One piece must both hold a hay carrier at its track stop and, once the load is up, fall and block the latch. It has only its weight and the rope's pull to drive it down. We need 5,000 a year.

From the swivel's axis, y runs across the track; z runs down from the wheel flange tops.

- Rope frame, turning round the lock: 73 mm bore, with an 84 mm recess whose floor is at z 145.
- Carriage: seats at z 130 for the raised lock, out to y ±45. Guides from z 117 to 130 are 16.6 mm wide, open inward, with backs at y ±28.15.
- Latch tails: shut, they press inward at radius 36, z 152 to 163, with 1.35 kN each. Open, they must prop the lock up.
- Track stop: 32 mm wide. Its ends slope at 35 degrees down to z 116; its ramps rise at 15 degrees from z 125.5 to 115.

The rope pulls up to 2.26 kN along the track.

The rope frame turns round the lock, so the part that blocks the tails is round: a 72 mm plug, whose opposite loads cancel. Its 27 degree cone rests on the open tails.

An 80 mm brim, 4 mm thick, sits on the carriage when raised and lands in the recess when dropped. That sets the stroke: 145 − 130 − 4 = 11 mm.

Two arms, 16 mm wide, run in the guides. Their lugs reach in to y 10, so they overlap the stop by 6 mm each side. Bevels of 35 degrees match the stop's ends, so the rope's pull drives the lock down; dropped, the lugs clear the ends by 2.5 mm. Slopes of 15 degrees let the ramps lift them again, and the arms flare by 25 degrees to take in a stop that is off centre.

The lock is ductile iron, sand-cast over a core that leaves the plug about 6 mm thick. The arms are milled, and plug, cone and brim turned.

The model, in CadQuery:

```python
"""Drop lock."""

import cadquery as cq
from math import radians, tan

STOCK = 2
PLUG_BORE = 73
RECESS_D = 84
SEAT_Z = 130
PLUG_D = PLUG_BORE - 1
PLUG_TOP = 147
CONE = 27
CROWN_D = 28
PLUG_WALL = 6
BRIM_D = RECESS_D - 4
BRIM_T = 4
CROWN_Z = PLUG_TOP + (PLUG_D - CROWN_D) / 2 * tan(radians(CONE))
LOCK_W, LOCK_IN, LOCK_OUT, ARM_END = 16, 17, 28, 111.5
LUG_IN, LUG_Z, LUG_T, BEVEL_X, BEVEL_SLOPE, RAMP_X, RAMP_SLOPE = 10, 107.5, 7, 4.5, 35, 2, 15
LUG_ROOT_R, ARM_FLARE = 2, 25  # the arms flare toward both ends, and take in the stop wherever the wheels run on the track


def outline(corners):
    """A face through corners (x, y, radius)."""
    points = [(x, y) for x, y, _ in corners]
    face = cq.Sketch().polygon(points + points[:1])
    for x, y, radius in corners:
        if radius:
            face = face.reset().vertices(cq.selectors.NearestToPointSelector((x, y, 0))).fillet(radius)
    return face.reset()


def lug_slope(x, z, angle):
    """A wedge that slopes a lug's face from x to its end."""
    rise = LOCK_W * tan(radians(angle))
    return (
        cq.Workplane("XZ")
        .polyline([(x, z), (x + LOCK_W, z + rise), (x + LOCK_W, z - rise), (x, z - rise)])
        .close()
        .extrude(BRIM_D / 2, both=True)
    )


cast = False

more = STOCK if cast else 0
r, brim, inside, lug_top = PLUG_D / 2 + more, BRIM_D / 2, PLUG_D / 2 - PLUG_WALL, LUG_Z + LUG_T
ramp = outline([(0, lug_top, 0), (LOCK_IN, lug_top, LUG_ROOT_R), (LOCK_IN, PLUG_TOP, 0), (0, PLUG_TOP, 0)])
lead_in = cq.Workplane(
    obj=cq.Solid.extrudeLinear(
        ramp.faces().val().moved(cq.Plane.named("YZ", (RAMP_X, 0, 0)).location),
        cq.Vector(1, tan(radians(ARM_FLARE)), -tan(radians(RAMP_SLOPE))) * LOCK_W,
    )
)
# two arms, whose flanks and backs run in the guides, and whose lugs ride the track stop
arm = (
    cq.Workplane("YZ")
    .placeSketch(outline([
        (LOCK_IN - 4, CROWN_Z - PLUG_WALL + 1, 0), (LOCK_IN, PLUG_TOP, 6), (LOCK_IN, lug_top, LUG_ROOT_R),
        (LUG_IN, lug_top, 1.5), (LUG_IN, LUG_Z, 1.5), (LOCK_IN, LUG_Z, 5),
        (LOCK_OUT + STOCK, ARM_END + 0.5, 1.5), (LOCK_OUT + STOCK, SEAT_Z, 0),
        (inside + 2, SEAT_Z, 0), (inside + 2, PLUG_TOP, 0),
    ]))
    .extrude(LOCK_W / 2 + STOCK, both=True)
)
# lead-ins for the stop's ramps, which lift the dropped lock and centre the carrier
arm = arm.cut(lead_in).cut(lead_in.mirror("YZ"))
# bevels: the rope pulls them against the stop's turned-down ends, which drive the lock home
bevel = lug_slope(BEVEL_X, LUG_Z, BEVEL_SLOPE)
arm = arm.cut(bevel).cut(bevel.mirror("YZ"))
if not cast:
    arm = arm.cut(
        cq.Workplane("XY", origin=(0, 0, SEAT_Z))
        .circle(brim)
        .rect(LOCK_W, 2 * LOCK_OUT)
        .extrude(LUG_Z - SEAT_Z)
    )
# the plug: its cone rests on the open latch tails, its side blocks the shut ones, and its brim ends the stroke both ways
lock = (
    cq.Workplane("XZ")
    .placeSketch(outline([
        (0, CROWN_Z + more, 0), (CROWN_D / 2, CROWN_Z + more, 0), (r, PLUG_TOP + more / 2, more),
        (r + more / 4, SEAT_Z + BRIM_T + more, 0.8), (brim + more * 0.9, SEAT_Z + BRIM_T + more, more / 2),
        (brim + more, SEAT_Z, 0), (inside, SEAT_Z, 0), (inside - 0.5, PLUG_TOP - 3, 3),
        (CROWN_D / 2 - 1, CROWN_Z - PLUG_WALL, 6), (0, CROWN_Z - PLUG_WALL, 0),
    ]))
    .revolve(360, (0, 0, 0), (0, 1, 0))
    .union(arm)
    .union(arm.mirror("XZ"))
)

result = lock
```
